Owners of this toy quadcopter swap its battery by hand, through a door in the belly on which the battery lies.

Datum: on the craft's middle line, under the line of the two wing rotors and 11 below the belly pan; y aft, z up, mm.

- Opening in the belly pan: x ±18.25, y −29.25 to 30.75. The pan is 0.7 thick, z 11 to 11.7, and its floor runs on ahead of the opening.
- Behind the opening a slot, 10.4 wide, ends at an edge at y 35. A stiffening rib stands behind that edge, from y 36.6.
- Battery: 25 wide, y −27.9 to 14.1, resting at z 11.7, 13 g. A hard drop is estimated to load it with 95 times its weight, about 12 N downward.
- Above the slot, free height ends at z 20.6, and at z 19.5 under a screw head, 2.7 across, centred at (0, 30.2).
- Six battery guides, 1.6 square, hang from the frame over the door and end at z 12: four between x 13 and 14.6 on either side, at y −17 and 5.5, and two at x ±4, y 14.6 to 16.2. They stop the door from being pushed in.
- The door must open with one thumb, without tools, and come right off.
- 200,000 a year.

To come off without a hinge pin, the door tips on two front hooks. They reach 2.15 mm over the pan's floor, and a latch holds the rear.

The latch is a U spring moulded in one piece with the door, which is why I choose injection moulded PP: it bears repeated bending. Both legs are 1.2 mm thick, and the loop rises to z 19.2 to gain length within the free height. A barb catches the pan's edge by 1 mm. The thumb tab meets a stop after 1.6 mm, enough to free the barb but not to overbend the spring. The barb's face slopes by 0.35 mm, square to the line from the spring's bend, so the battery's load does not push it open.

The plate is only 0.7 mm thick and would sag under 12 N. Ribs 1 mm thick and 3 mm high run along both sides and join one across the rear, which is tied to the spring's fixed leg.

The part in FreeCAD (millimetres):

```python
"""Door."""

import math
import FreeCAD as App
import Part
from FreeCAD import Vector

DRAFT = 0.7
PAN_WALL = 0.7
PAN_Z = 11
DOOR = (18, -29, 30.5)
HOOK_W = 4.5
HOOK_L = 2.4
DOOR_RIB = 3
DOOR_RIB_T = 1
LATCH_W, LATCH_EDGE = 9.6, 35
LATCH_T = 1.2
LATCH_TOP = 19.2
LATCH_GAP = 1.6
BARB = 1
BARB_RISE = 0.35  # the barb's face lies square to the line from the spring's bend, so that no load on the door frees it
FLOOR_Z = PAN_Z + PAN_WALL
SIDES = (1, -1)


def slope(degrees):
    return math.tan(math.radians(degrees))


def strip(line, width):
    """The outline of a band of that width along a line."""
    spots = [Vector(*p) for p in line]
    across = [Vector(a.y - b.y, b.x - a.x, 0).normalize() for a, b in zip(spots, spots[1:])]
    out = [(m + n) * (width / 2 / (1 + m.dot(n))) for m, n in zip([across[0], *across], [*across, across[-1]])]
    return [(p.x, p.y) for p in [s + o for s, o in zip(spots, out)] + [s - o for s, o in zip(spots, out)][::-1]]


def box(x0, x1, y0, y1, z0, z1):
    return Part.makeBox(x1 - x0, y1 - y0, z1 - z0, Vector(x0, y0, z0))


def slab(corners, start, end):
    """A (y, z) outline extruded along x from start to end."""
    points = [Vector(start, y, z) for y, z in corners]
    return Part.Face(Part.makePolygon(points + points[:1])).extrude(Vector(end - start, 0, 0))


def latch_line():
    """Middle of the U spring that latches the door, in (y, z)."""
    outer, top = LATCH_EDGE - 0.05 - LATCH_T / 2, LATCH_TOP - LATCH_T / 2
    inner = outer - LATCH_GAP - LATCH_T
    return [(inner, FLOOR_Z), (inner + 0.12, top), (outer - 0.12, top), (outer, FLOOR_Z)]


w, front, rear = DOOR
crest = FLOOR_Z + DOOR_RIB

# plate, with a rib along each side and two hooks that lie on the pan's floor
door = box(-w, w, front, rear, PAN_Z, FLOOR_Z)
rib = [(front + 1, FLOOR_Z), (rear, FLOOR_Z), (rear, crest), (front + 13, crest), (front + 1, FLOOR_Z + 1)]
hook = [(front - HOOK_L, FLOOR_Z), (front + 3, FLOOR_Z), (front + 2, FLOOR_Z + 1), (front - HOOK_L, FLOOR_Z + 1)]
for side in SIDES:
    hook_solid = slab(hook, side * (w - HOOK_W), side * w)
    tip = [e for e in hook_solid.Edges
           if e.CenterOfMass.y < front - HOOK_L + 0.01 and e.CenterOfMass.z > FLOOR_Z + 0.99]
    door = door.multiFuse([slab(rib, side * (w - DOOR_RIB_T), side * w), hook_solid.makeFillet(0.3, tip)])
rim = box(-w + 1.2, w - 1.2, front + 1.2, rear - 1.2, PAN_Z - 0.3, PAN_Z)
rim = rim.cut(box(-w + 1.9, w - 1.9, front + 1.9, rear - 1.9, PAN_Z - 0.3, PAN_Z))
door = door.fuse(rim)

# a rib along the rear edge, tied to the spring's fixed leg, takes the cell's load from the side ribs to the latch in a hard landing
door = door.fuse(box(-w, w, rear - DOOR_RIB_T, rear, FLOOR_Z, crest)).removeSplitter()

# U spring with a barb and a thumb tab; the plate's tongue stops the tab before the spring yields
loop, back = strip(latch_line(), LATCH_T), LATCH_EDGE - 0.05
spring = slab([(y, z if z > FLOOR_Z + 1 else FLOOR_Z) for y, z in loop], -LATCH_W, LATCH_W)
for level, radius in ((LATCH_TOP, 1.8), (LATCH_TOP - LATCH_T, 0.6)):
    bends = [e for e in spring.Edges
             if abs(e.Length - 2 * LATCH_W) < 1e-4 and abs(e.CenterOfMass.z - level) < 0.01]
    spring = spring.makeFillet(radius, bends)
tongue = box(-LATCH_W, LATCH_W, rear - 1, back - LATCH_T - LATCH_GAP, PAN_Z, FLOOR_Z)
tab = slab([(back - LATCH_T, PAN_Z - 0.9), (back, PAN_Z - 0.9), (back, FLOOR_Z),
            (LATCH_EDGE + BARB, FLOOR_Z + BARB_RISE), (LATCH_EDGE + BARB, FLOOR_Z + BARB_RISE + 0.4),
            (back - 0.3, FLOOR_Z + 3.2), (back - LATCH_T, FLOOR_Z)], -LATCH_W, LATCH_W)
tie = box(-LATCH_W, LATCH_W, rear, latch_line()[0][0], FLOOR_Z, crest)
latch = spring.multiFuse([tongue, tab, tie]).removeSplitter()

# the latch's sides lean in by the draft, up and down from the floor
half = [(LATCH_W / 2 - abs(z - FLOOR_Z) * slope(DRAFT), z) for z in (PAN_Z - 1, FLOOR_Z, LATCH_TOP + 1)]
outline = [Vector(x, rear - 3, z) for x, z in half] + [Vector(-x, rear - 3, z) for x, z in half[::-1]]
sides = Part.Face(Part.makePolygon(outline + outline[:1])).extrude(Vector(0, LATCH_EDGE + 3 - (rear - 3), 0))
latch = latch.common(sides)

result = door.fuse(latch).removeSplitter()
Part.show(result)
```
